In a disinfection robot a round fog chamber, 8 kg when full, stands above the liquid tank and needs a support that also catches its spills and returns them downward over the tank. All positions are from the chamber's axis. The chamber's base is 236 mm across, with four M5 tie rods at ±77 mm; a valve and a pipe hang below it within an 84 mm radius. Four posts have inner faces 260 mm apart, with M5 threads 125 mm in front and 80 mm behind, 15 mm above the chamber's seat. A pump stands 85 mm left and 122 mm behind, on two M3 screws 48 mm apart from front to back, and its 10 mm suction hose with a clip passes down below it; a 32 mm filler hose passes 86 mm right and 121 mm behind. A panel limits the depth to 135 mm in front, a door to 200 mm behind; a door switch (in the middle, two M3 screws 28 mm apart, its seat 37 mm from the door) and a hose holder (one M3 screw, 65 mm left) need a place facing that door. 200 a year.

Disinfectant will lie on this part, so I make it of stainless steel, 1.5 mm thick, cut by laser and folded into a pan. The rims stand 25 mm above the floor, and sealant closes the corners. Three 12 mm holes drain it over the tank.

The pan is 260 mm wide, so its sides lie flat against the posts and take the M5 screws directly. These sides are also the beams: each carries 40 N over 205 mm, which gives about 12 MPa in a 26.5 mm high wall.

A 184 mm window under the chamber clears valve and pipe and still leaves a seat 26 mm wide under its base. Clinch nuts take the tie rods and the small units, so no loose nut has to be held from below. They must be the hardened type for stainless sheet, as ordinary ones don't grip in it. The filler hose's hole is 38 mm, for a grommet. The rear rim carries door switch and hose holder.

The part in build123d (millimetres):

```python
"""Shelf. The origin lies on the ground under the robot's middle, and the front faces -y.

The chamber's axis stands at y = 30 (MAST_Y), and its seat is at z = 610 (Z_SHELF).
"""

import math
from build123d import *

SHEET = 1.5
CLEAR = {3: 3.4, 4: 4.5, 5: 5.5, 6: 6.6}
CLINCH = {3: (4.2, 6.3, 1.5), 4: (5.4, 7.9, 2.0), 5: (6.4, 8.7, 2.0)}  # hole, body, height
MAST_Y = 30
POST, POST_X, POST_FRONT, POST_REAR = 20, 140, -95, 110
POSTS = [(s * POST_X, y) for y in (POST_FRONT, POST_REAR) for s in (-1, 1)]
Z_SHELF, SHELF_LIP, SHELF_FRONT, SHELF_REAR, SHELF_WINDOW, Z_SHELF_SCREW = 610, 25, -104, 193, 184, 625
SHELF_DRAINS, SHELF_DRAIN_D = [(-100, -75), (100, -75), (30, 166)], 12
CHAMBER_TIES = [(i * 77, k * 77) for i in (-1, 1) for k in (-1, 1)]  # these, PUMP and FILLER: from the chamber's axis
PUMP = (-85, 122)
FILLER = (86, 121)
PUMP_HOLES = 48
DOOR_SWITCH_HOLES = 28
GROMMET_WALL = 3
STOW_X = -80
STOW_SCREW = 15
FILLER_HOSE = (25, 32)
DOWN = (Align.CENTER, Align.CENTER, Align.MAX)


def from_mast(spot, z=0.0):
    return (spot[0], MAST_Y + spot[1], z)


def folded(points, t):
    """Section of folded sheet: the metal lies to the left of the line through the points."""
    points = [Vector(*p) for p in points]
    ways = [(b - a).normalized() for a, b in zip(points, points[1:])]
    lefts = [Vector(-w.Y, w.X) for w in ways]
    mitres = [lefts[0], *((a + b) / (1 + a.dot(b)) for a, b in zip(lefts, lefts[1:])), lefts[-1]]
    other = [p + m * t for p, m in zip(points, mitres)]
    turns_left = [a.cross(b).Z > 0 for a, b in zip(ways, ways[1:])]
    with BuildSketch() as section:
        with BuildLine():
            FilletPolyline(*points, radius=[2 * t if left else t for left in turns_left])
            FilletPolyline(*other, radius=[t if left else 2 * t for left in turns_left])
            Line(points[0], other[0])
            Line(points[-1], other[-1])
        make_face()
    return section.sketch


SHELF_SCREWS = [Plane((x - math.copysign(POST / 2 + SHEET, x), y, Z_SHELF_SCREW), z_dir=(-x, 0, 0)).location for x, y in POSTS]
SHELF_BACK = Plane((0, SHELF_REAR, Z_SHELF + SHELF_LIP / 2 + 1), (-1, 0, 0), (0, 1, 0)).location
SHELF_M3 = [  # pump, door switch and the drain hose's holder
    *(Pos(PUMP[0], MAST_Y + PUMP[1] + k * PUMP_HOLES / 2, Z_SHELF) for k in (-1, 1)),
    *(SHELF_BACK * Pos(u, 0) for u in (-DOOR_SWITCH_HOLES / 2, DOOR_SWITCH_HOLES / 2, -STOW_X - STOW_SCREW)),
]

side, floor, rim, relief = POST_X - POST / 2, Z_SHELF - SHEET, Z_SHELF + SHELF_LIP, 2 * SHEET + 0.5
with BuildPart() as shelf:
    across = [(-side, rim), (-side, floor), (side, floor), (side, rim)]
    extrude(Plane.XZ.offset(-SHELF_FRONT - relief) * folded(across, SHEET), SHELF_REAR - SHELF_FRONT - 2 * relief, dir=(0, 1, 0))
    extrude(Plane.YZ * folded([(SHELF_FRONT, rim), (SHELF_FRONT, floor), (SHELF_REAR, floor), (SHELF_REAR, rim)], SHEET), side - relief, both=True)
    with Locations(*[(s * (side - SHEET / 2), (SHELF_FRONT + SHELF_REAR) / 2, rim) for s in (-1, 1)]):  # the sides run on to close the corners
        Box(SHEET, SHELF_REAR - SHELF_FRONT, rim - floor - relief - 1, align=DOWN)
    with Locations(*[(0, y, rim) for y in (SHELF_FRONT + SHEET / 2, SHELF_REAR - SHEET / 2)]):
        Box(2 * (side - SHEET) - 1, SHEET, rim - floor - relief - 1, align=DOWN)
    ports = [((0, 0), SHELF_WINDOW), (PUMP, 22), (FILLER, FILLER_HOSE[1] + 2 * GROMMET_WALL), *((tie, CLINCH[5][0]) for tie in CHAMBER_TIES)]
    for spot, d in ports:
        with Locations(from_mast(spot, Z_SHELF)):
            Hole(d / 2, 2)
    with Locations(*[(x, y, Z_SHELF) for x, y in SHELF_DRAINS]):
        Hole(SHELF_DRAIN_D / 2, 2)
    with Locations(*SHELF_M3):
        Hole(CLINCH[3][0] / 2, 2)
    with Locations(*SHELF_SCREWS):
        Hole(CLEAR[5] / 2, 2)

result = shelf.part
```
